The drum of a hand-cranked hose reel needs a central member that ties its two end discs to the shafts it turns on. From its front end face, the discs' outer faces lie at 12 and 426 mm; they are steel, with 28.3 mm holes. A crank shaft enters the front end and a water swivel the rear end, at 441 mm. Each has a plug 30 mm long, 22.06 mm across at the front and 22.08 at the rear, to be held by interference. The bearings are centred 18 mm ahead of the front face and 81 mm behind the rear one, and carry 250 and 200 N. A snagged hose brings 23.4 Nm. Both shafts must run in line. Yearly need: 30,000, for outdoor use.

Both plugs need a bore and both discs a round outside, so this is a length of thick steel tube, 28 x 3.5 mm in S235 and 441 mm long. It passes through the discs' holes and is welded to them.

Each end is opened from the tube's 21 mm bore to a 22 mm seat, which leaves a 3 mm wall round the plug. The seats are 32 mm deep, so that the 30 mm plugs never touch bottom. They are drilled and reamed after the drum is welded, because the heat would pull finished seats out of line, and they are kept free of paint.

Bending is small: 200 N at 96 mm from the rear disc makes 19 Nm, or 14 MPa in the bored section.

The part in CadQuery (millimetres):

```python
"""Drum axle."""

import cadquery as cq

HOOP_X = -275
DRUM_X, DRUM_L = -245, 414
PIPE_D, PIPE_WALL, PIPE_OUT = 28, 3.5, 15  # the drum's axle runs through the barrel
SEAT_D = 22
SEAT_L = 32
BLOCK_L = 26
DRAG_T = 2
END_FLOAT = 3
PIPE_X, STEM_X = HOOP_X + BLOCK_L / 2 + END_FLOAT + DRAG_T, DRUM_X + DRUM_L + PIPE_OUT
PIPE_L = STEM_X - PIPE_X


def ring(d, bore, length):
    return cq.Workplane("XY").circle(d / 2).circle(bore / 2).extrude(length)


def drill_point(d, depth):
    """What a 118 degree drill cuts on its way down to full diameter at z = 0."""
    return (
        cq.Workplane("XZ")
        .polyline([(0, -0.3 * d), (d / 2, 0), (d / 2, depth), (0, depth)])
        .close()
        .revolve(360, (0, 0, 0), (0, 1, 0))
    )


seat = drill_point(SEAT_D, SEAT_L)

axle = (
    ring(PIPE_D, PIPE_D - 2 * PIPE_WALL, PIPE_L)
    .cut(seat.mirror("XY").translate((0, 0, SEAT_L)))
    .cut(seat.translate((0, 0, PIPE_L - SEAT_L)))
)

result = axle
```
